- Last piece of a painting robot's wrist: the spray applicator bolts to it and hoses pass through it.
- Datum: z along its axis, tool face at z = 90 mm.
- Applicator: 86 mm recess, six M6 screws on a 70 mm circle from 0°, two 4 mm dowels there at 45° and 195°.
- Driving hub, behind: 80 mm across, ends at z = 70; six M4 threads on the 70 mm circle from 30°; two 4 mm dowels at 45° and 195° stand out to z = 82.
- A bearing's inner ring on that hub, face at z = 68, must be clamped.
- A lip seal for an 85 mm shaft runs at z = 73 to 77; its fixed ring ends at z = 77 and bears a zero mark at 90°, which one on the flange's edge must line up with.
- Hose liner inside, 58 mm across, turning relative to the flange; a 2 mm O-ring seals it at z = 76.
- Load: 15 kg, 100 mm ahead and 50 mm off the axis; 80 N m peak twist; 545°/s.
- 300 a year.

One turned piece of 42CrMo4 does five jobs on one axis, so they stay concentric. The 85 mm neck is hardened and ground as the lip seal's track; a separate sleeve would add a joint for grease to pass.

At the back a shallow recess fits over the hub's end, and its rim clamps the bearing's inner ring. Such rings may be 0.1 mm narrow or more, and a rim made for the full width, to z = 67.98, would leave those loose. So it is turned 0.2 mm longer, to z = 67.78, and its end is ground at assembly until it reaches 0.02 mm past the face of the ring fitted. Tightening the screws then nips the ring.

The rim also goes through the lip seal first, and a mere 0.3 mm chamfer could cut the lip. So the rim's outer edge has a smooth lead-in, 1 mm deep and 3 mm long, which ends at z = 70.78, 2.2 mm short of the seal. Any burr from the grinding is stoned off before the flange goes in.

The outer flange is 116 mm across and starts at z = 78, 1 mm clear of the fixed ring. In front a spigot, 86 mm across and 3 mm high, centres the applicator.

Six M4 screws are sunk 9 mm, so the applicator sits flat over them. The M6 threads between them are 10 mm deep. The two dowel holes go right through: the hub's dowels fill the rear, and the last 8 mm take the applicator's.

The bore is 58.6 mm, with a groove for the liner's O-ring.

The part in build123d (millimetres):

```python
"""Tool flange."""

import math
from dataclasses import dataclass
from types import SimpleNamespace as Sizes
from build123d import *

TOOL_LENGTH = 90
PITCH = {3: 0.5, 4: 0.7, 5: 0.8, 6: 1, 8: 1.25, 10: 1.5, 12: 1.75, 16: 2, 20: 1.5}  # M20 is the fine thread of a screw plug
CLEARANCE = {3: 3.4, 4: 4.5, 5: 5.5, 6: 6.6, 8: 9, 10: 11, 12: 13.5, 16: 17.5, 20: 22}
COUNTERBORE = {3: 6, 4: 7.5, 5: 9.5, 6: 11, 8: 14, 10: 17, 12: 19}
DRILL_POINT, ZERO_MARK = 140, (3, 1.5)


@dataclass
class Holes:
    """A pattern of like holes that go into a face."""

    face: Plane
    at: list
    d: float
    depth: float  # of the full diameter
    blind: bool = False
    thread: float = 0
    thread_depth: float = 0
    bore: float = 0  # counterbore
    bore_depth: float = 0
    reamed: bool = False

    def seats(self, lift=0):
        """Where the screws' heads bear: on the counterbore's floor, or lift above the face."""
        return [self.face.location * Pos(x, y, lift - self.bore_depth) for x, y in self.at]


def tapped(face, at, m, depth, blind=True):
    return Holes(face, at, m - PITCH[m], depth + 3 * PITCH[m] * blind, blind, m, depth)


def clear(face, at, m, depth, sunk=0):
    return Holes(face, at, CLEARANCE[m], depth, bore=COUNTERBORE[m] if sunk else 0, bore_depth=sunk)


def up(z):
    return Plane.XY.offset(z)


def down(z):
    return Plane((0, 0, z), x_dir=(1, 0, 0), z_dir=(0, 0, -1))


def right(x):
    """Looks to +x; its own x and y are the piece's y and z."""
    return Plane.YZ.offset(x)


def radial(r, angle, z):
    """Looks away from the z axis."""
    return Plane(Rot(0, 0, angle) * Pos(0, 0, z) * right(r).location)


def zero_mark(face):
    """Two of these face each other across a joint at its zero. They give the motor's turn, and its encoder gives the rest"""
    return Holes(face, [(0, 0)], *ZERO_MARK)


def within(frame, face):
    return Plane(frame * face.location)


def polar(r, *angles, about=(0, 0)):
    return [(about[0] + r * math.cos(math.radians(a)), about[1] + r * math.sin(math.radians(a))) for a in angles]


def circle(r, count, start=0, about=(0, 0)):
    return polar(r, *(start + k * 360 / count for k in range(count)), about=about)


def chamfered(profile):
    """The corner points of a half section (r, z[, chamfer])."""
    points = []
    for before, (r, z, *c), after in zip(profile[-1:] + profile[:-1], profile, profile[1:] + profile[:1]):
        for other in (before, after) if c and c[0] else ():
            share = c[0] / math.dist((r, z), other[:2])
            points.append((r + (other[0] - r) * share, z + (other[1] - z) * share))
        if not (c and c[0]):
            points.append((r, z))
    return points


def round_body(profile):
    return Solid.revolve(Face(Wire.make_polygon([(r, 0, z) for r, z in chamfered(profile)])), 360, Axis.Z)


def turned(profile, face=Plane.XY, at=((0, 0),), mode=Mode.ADD):
    """Revolves a half section about the face's normal, at each of the places."""
    body = round_body(profile)
    add([body.moved(face.location * Pos(x, y)) for x, y in at], mode=mode)


def drill(*patterns):
    for h in patterns:
        steps = [(d / 2, -depth) for d, depth in ((h.bore, h.bore_depth), (h.thread, h.thread_depth)) if d]
        steps += [(h.d / 2, -h.depth)] * (h.depth > h.thread_depth)
        profile, top = [(0, 0)], 0
        for r, z in steps:
            profile += [(r, top), (r, z)]
            top = z
        tip = h.d / 2 / math.tan(math.radians(DRILL_POINT / 2)) * h.blind
        turned(profile + [(0, top - tip)], h.face, h.at, Mode.SUBTRACT)


def lathe_piece(profile, *patterns):
    with BuildPart() as piece:
        turned(profile)
        drill(*patterns)
    return piece.part


FIT = 0.015
CLAMP = 0.02  # what clamps a bearing's ring meets it so much before the faces close
KNUCKLE_R = 75
HAND_R = 60
BEND_RING_R = 78
BORE_R = 29.3
LINER_R = 29
TWIST_FACE = 68
LINER_SEALS = (31.5, 76)
LINER_CORD = 2
TOOL_CIRCLE_R, TOOL_PILOT_R, TOOL_FLANGE_R = 35, 43, 58
FLANGE_DOWELS = polar(TOOL_CIRCLE_R, 45, 195)  # they drive the flange; the mouths of their holes take the applicator's dowels


def seal_grooves(*heights):
    """In the flange's bore, from the highest down."""
    floor = LINER_R + 0.875 * LINER_CORD
    return [p for z in heights for p in ((BORE_R, z + 1.3), (floor, z + 1.3), (floor, z - 1.3), (BORE_R, z - 1.3))]


WRIST_MARKS = Sizes(roll_ring=zero_mark(within(Pos(0, 86), down(60))), knuckle=zero_mark(radial(KNUCKLE_R, 90, 52)), bend_ring=zero_mark(radial(BEND_RING_R, 8, 74)),
                    hand=zero_mark(radial(BEND_RING_R, -8, 42)), nose_ring=zero_mark(radial(HAND_R, 90, 73)), flange=zero_mark(radial(TOOL_FLANGE_R, 90, 81)))
RIM_STOCK = 0.2  # ground off the rim's end at assembly, as far as the width of the bearing's ring asks
RIM_END = TWIST_FACE - CLAMP - RIM_STOCK  # as turned
LEAD_IN = (1, 3)  # depth and length; polished, as it opens the seal's lip
TOOL_FLANGE = [(BORE_R, 70), (40 + FIT, 70), (40 + FIT, RIM_END, 0.3), (42.5 - LEAD_IN[0], RIM_END), (42.5, RIM_END + LEAD_IN[1]), (42.5, 78), (TOOL_FLANGE_R, 78, 0.5), (TOOL_FLANGE_R, 87, 4), (TOOL_PILOT_R, 87),
               (TOOL_PILOT_R, TOOL_LENGTH, 0.5), (BORE_R, TOOL_LENGTH, 0.3), *seal_grooves(LINER_SEALS[1])]
TOOL_HOLES = [clear(up(TOOL_LENGTH), circle(TOOL_CIRCLE_R, 6, 30), 4, 20, 9), tapped(up(TOOL_LENGTH), circle(TOOL_CIRCLE_R, 6), 6, 10), Holes(up(TOOL_LENGTH), FLANGE_DOWELS, 4, 20, reamed=True)]

result = lathe_piece(TOOL_FLANGE, *TOOL_HOLES, WRIST_MARKS.flange)
```
